This plate ties the engine and gearbox of a petrol panel washer to its frame. Datum: the engine's axis at the rails' top face, x across, y along the rails.

- Rails 25 mm wide, centred at x ±100, take M6 bolts at y ±40.
- On top stands a clutch housing with a Ø100 foot and four M5 screws at (±17.1, ±38.4). Its Ø40 pilot reaches 7.5 below the foot and must enter the gear case by 2 or more.
- The gear case hangs below, its shaft at x 36. It has four M5 screws on a 70 circle at 45° to x, and Ø4 dowels at (-18, ±24).
- The shaft's upper bearing, Ø19, stands 3.7 above the case and is centred here.
- Nothing may stand proud under the foot.
- The hood's inside is 13.5 above the rails, falling at 31° beyond x ±100.
- The case applies 22 N m about y in a jam.
- Wet below; 150 a year.

The plate has to be flat, stiff and accurate in one area only, so it is a laser blank of 5 mm 5052 with the few close holes cut afterwards. At 5 mm thick it lets the pilot enter the case by 2.5.

The blank is 220 x 110, which leaves 10 and 15 mm outside the rail bolts. The middle hole is Ø41, half a millimetre clear of the pilot all round, so the gear case alone centres the clutch housing.

The bearing's seat is Ø19.01 and 4 deep from below, under a 1 mm lip. It is cut in one set-up with the Ø4.02 dowel holes, because the dowels bring it in line with the case. The case screws are countersunk, since the foot covers two of their heads.

The weakest section runs through the two case screws at x 11, where 53 mm of metal is left. There the jam gives 22 × 111 / 200 = 12.2 N m, or 55 MPa, well under the sheet's yield.

The part in CadQuery (millimetres):

```python
"""Deck."""

import math
import cadquery as cq

CLEAR = {4: 4.5, 5: 5.5, 6: 6.6, 8: 9}
COUNTERSINK = {5: 11.2}  # ISO 10642
LEAD_IN = 0.3  # at the mouths of milled bearing seats
RAIL_X = 100
DECK_W, DECK_L, DECK_T, DECK_R, DECK_PITCH, DECK_HOLE = 220, 110, 5, 6, 80, 41
STAGE_MODULE = 0.8
PINION_TEETH = 18
WHEEL_TEETH = 72
STAGE_CENTRES = STAGE_MODULE * (PINION_TEETH + WHEEL_TEETH) / 2
STAGE_L = 94
STAGE_W = 64
STAGE_R = 8
DECK_SEAT = 4
DECK_LIP_BORE = 16
DOWEL_D = 4
DOWEL_PLAY = 0.02
REDUCER_PCD = 70
BEARINGS = {6001: (12, 28, 8, 17.1), 6002: (15, 32, 9, 20.4), 608: (8, 22, 7, 12.5), 6800: (10, 19, 5, 12.9), 6801: (12, 21, 5, 14.9)}  # bore, outside, width, inner ring
SEAT_PLAY = 0.01
STUD_PCD = 84
STUD_ANGLE = 66
STUD_CLEAR = 5.8
SIDES = (1, -1)


def polar(radius, angle):
    return radius * math.cos(math.radians(angle)), radius * math.sin(math.radians(angle))


def case_screws():
    """x and y of the screws through deck and gear case, from the case's shaft."""
    return [polar(REDUCER_PCD / 2, 45 + 90 * k) for k in range(4)]


def case_dowels():
    """x and y of the dowels between gear case and deck, from the case's shaft."""
    return [(STAGE_W / 2 - STAGE_L + STAGE_R, s * (STAGE_W / 2 - STAGE_R)) for s in SIDES]


def neck_studs():
    """x and y of the screws in the clutch housing's foot; their nuts stand beside the gear case."""
    return [polar(STUD_PCD / 2, s * a) for s in SIDES for a in (STUD_ANGLE, 180 - STUD_ANGLE)]


def turned(profile):
    """Revolves a profile of (radius, z) about z."""
    return cq.Workplane("XZ").polyline(profile).close().revolve(360, (0, 0), (0, 1))


def bearing_seat(number, deep):
    """A sliding seat with its lead-in, down from z = 0."""
    r = (BEARINGS[number][1] + SEAT_PLAY) / 2
    return turned([(0, 0), (r + LEAD_IN, 0), (r, -LEAD_IN), (r, -deep), (0, -deep)])


deck = (
    cq.Workplane("XY")
    .box(DECK_W, DECK_L, DECK_T, centered=(True, True, False))
    .edges("|Z")
    .fillet(DECK_R)
    .faces(">Z")
    .workplane(origin=(0, 0, DECK_T))
    .hole(DECK_HOLE)
    .rarray(2 * RAIL_X, DECK_PITCH, 2, 2)
    .hole(CLEAR[6])
    .pushPoints(neck_studs())
    .hole(STUD_CLEAR)
    .pushPoints([(STAGE_CENTRES, 0)])
    .hole(DECK_LIP_BORE)
)

# the clutch housing's foot covers this seat
seat = bearing_seat(6800, DECK_SEAT).rotate((0, 0, 0), (1, 0, 0), 180).translate((STAGE_CENTRES, 0, 0))
deck = deck.cut(seat)

deck = (
    deck.faces(">Z")
    .workplane(origin=(STAGE_CENTRES, 0, DECK_T))
    .pushPoints(case_dowels())
    .hole(DOWEL_D + DOWEL_PLAY)
    .pushPoints(case_screws())  # the clutch housing stands on two of these heads
    .cskHole(CLEAR[5], COUNTERSINK[5], 90)
)

result = deck
```
